Carcass of a mower's rear electrics box, out in the rain; 400 a year. Datum: middle of its lower front edge; x sideways, y back, z up.
- Separate ends close it at x ±398.5.
- Contents 30 kg, including two batteries loaded from behind.
- M8: buffers x ±240, y 70 and 168, each side's two through a 3 mm doubler, 36×184, welded on the floor; battery rods x ±216, y 102.
- The lid covers top and back, its outside at z 295 and y 200: 1.5 mm sheet on foam squeezed to 2.7. Seven M6, 124 apart, at y 48 on top and z 20 behind.
- M4 patterns on the floor: ±315/108 (70×130).
- On the front wall, x/z: 120/243 (100×60), −120/243 (70×40), 262/125 (50×36), 245/235 (70×20), 0/225, 0/265, −245/235 (50×20).
- Six board standoffs, 70×90 apart, round −300/135.
- Wall openings: 34 mm plugs ±120/243; glands M32 ±330/222, M16 ±377/222.

One sheet of 1.5 mm DC01 with three bends makes roof, front wall, floor and a rear lip, so there is no seam along the front, where the leads enter. The ends stay open for plates that are welded in.

The roof is only 58 mm deep and the lip 30 mm high. Between them the whole back is open, and the batteries slide in over the lip. Both carry a row of lid screws, and both lie 4.2 mm inside the lid's outer face: 1.5 mm of lid and 2.7 of squeezed foam.

Threads won't hold in sheet this thin, so the M6 and M4 holes are 8.7 and 5.4 mm, for clinch nuts, which also need no spanner behind the sheet. Plugs and glands go through the front wall. Four 6 mm holes near the floor's corners drain whatever gets in. All holes are laser cut before folding.

CAD program (CadQuery, mm):

```python
"""Box. Roof, front wall, floor and rear lip in one.
Drawn in its place on the mower: the brief's datum is at (0, 302, 175)."""

import cadquery as cq

SIDES = (1, -1)  # left, right
CLEAR = {3: 3.4, 4: 4.5, 5: 5.5, 6: 6.6, 8: 9, 10: 11, 12: 13, 16: 16.5, 20: 20.5}
BEARER_X = 240
BUFFER_Y = (372, 470)
PLUG_D = 34
MOTOR_PLUG_Z = 397
SKIN = 1.5
BOX_X = 400
BOX_FRONT = 302
BOX_REAR = 502
BOX_FLOOR = 175
BOX_TOP = 470
BOX_ROOF = 360
BOX_LIP = 30
LID_FRONT = 338
LID_SCREWS = 7
LID_SCREW_PITCH = 124
LID_GAP = 2.7
CLAMP_X = 216
CLAMP_Y = 404
BOARD_HOLES = [(x, y) for x in (-70, 0, 70) for y in (-45, 45)]


def grid(w, h, about=(0, 0)):
    return [(about[0] + i * w / 2, about[1] + j * h / 2) for j in SIDES for i in SIDES]


def holes(plane, origin, spots, d):
    """Cutters for round holes through the sheet at the origin."""
    return cq.Workplane(plane, origin=origin).pushPoints(spots).circle(d / 2).extrude(10, both=True)


BUFFERS = [(s * BEARER_X, y) for y in BUFFER_Y for s in SIDES]
LID_INSET = SKIN + LID_GAP
TRACK_CONTROLLERS = [p for s in SIDES for p in grid(70, 130, (s * 315, 410))]
UNITS = {  # on the front wall: x, z, screw spacing
    "Regulator": (120, 418, (100, 60)),
    "Starter fuse box": (-120, 418, (70, 40)),
    "Contactor": (262, 300, (50, 36)),
    "Fuse holder": (245, 410, (70, 20)),
    "Equaliser": (0, 400, (50, 20)),
    "Tilt switch": (0, 440, (50, 20)),
    "Receiver": (-245, 410, (50, 20)),
}
BOARD_X, BOARD_Z = -300, 310
GLAND_X = {32: 330, 16: 377}  # by thread; they lie level with the motors' plugs
CLINCH = {4: (5.4, 7.9, 2), 6: (8.7, 11, 4)}
STANDOFF_HOLE = 4.2
LID_SCREW_X = [(k - (LID_SCREWS - 1) / 2) * LID_SCREW_PITCH for k in range(LID_SCREWS)]
CLAMP_RODS = [(s * CLAMP_X, CLAMP_Y) for s in SIDES]

roof, lip = BOX_TOP - LID_INSET, BOX_REAR - LID_INSET
bend = 2 * SKIN  # outside radius; the inside radius is SKIN

# The folded section, from the roof's free edge round the outside and back along the inside
part = (
    cq.Workplane("YZ")
    .moveTo(BOX_ROOF, roof)
    .lineTo(BOX_FRONT + bend, roof)
    .tangentArcPoint((-bend, -bend))
    .lineTo(BOX_FRONT, BOX_FLOOR + bend)
    .tangentArcPoint((bend, -bend))
    .lineTo(lip - bend, BOX_FLOOR)
    .tangentArcPoint((bend, bend))
    .lineTo(lip, BOX_FLOOR + BOX_LIP)
    .lineTo(lip - SKIN, BOX_FLOOR + BOX_LIP)
    .lineTo(lip - SKIN, BOX_FLOOR + bend)
    .tangentArcPoint((-SKIN, -SKIN))
    .lineTo(BOX_FRONT + bend, BOX_FLOOR + SKIN)
    .tangentArcPoint((-SKIN, SKIN))
    .lineTo(BOX_FRONT + SKIN, roof - bend)
    .tangentArcPoint((SKIN, SKIN))
    .lineTo(BOX_ROOF, roof - SKIN)
    .close()
    .extrude(BOX_X - SKIN, both=True)
)

floor = (0, 0, BOX_FLOOR)
part = part.cut(holes("XY", floor, BUFFERS + CLAMP_RODS, CLEAR[8]))
drains = grid(2 * BOX_X - 40, BOX_REAR - BOX_FRONT - 34, (0, (BOX_FRONT + BOX_REAR) / 2))
part = part.cut(holes("XY", floor, drains, 6))
part = part.cut(holes("XY", floor, TRACK_CONTROLLERS, CLINCH[4][0]))

wall = (0, BOX_FRONT, 0)
unit_screws = [p for x, z, spacing in UNITS.values() for p in grid(*spacing, (x, z))]
part = part.cut(holes("XZ", wall, unit_screws, CLINCH[4][0]))
# their sockets face out through the wall
sockets = [UNITS[name][:2] for name in ("Regulator", "Starter fuse box")]
part = part.cut(holes("XZ", wall, sockets, PLUG_D + 1))
part = part.cut(holes("XZ", (BOARD_X, BOX_FRONT, BOARD_Z), BOARD_HOLES, STANDOFF_HOLE))
for d, x in GLAND_X.items():
    part = part.cut(holes("XZ", wall, [(s * x, MOTOR_PLUG_Z) for s in SIDES], d + 0.4))

lid_screws = [(x, 0) for x in LID_SCREW_X]
part = part.cut(holes("XY", (0, LID_FRONT + 12, roof), lid_screws, CLINCH[6][0]))
part = part.cut(holes("XZ", (0, lip, BOX_FLOOR + BOX_LIP - 10), lid_screws, CLINCH[6][0]))

result = part
```
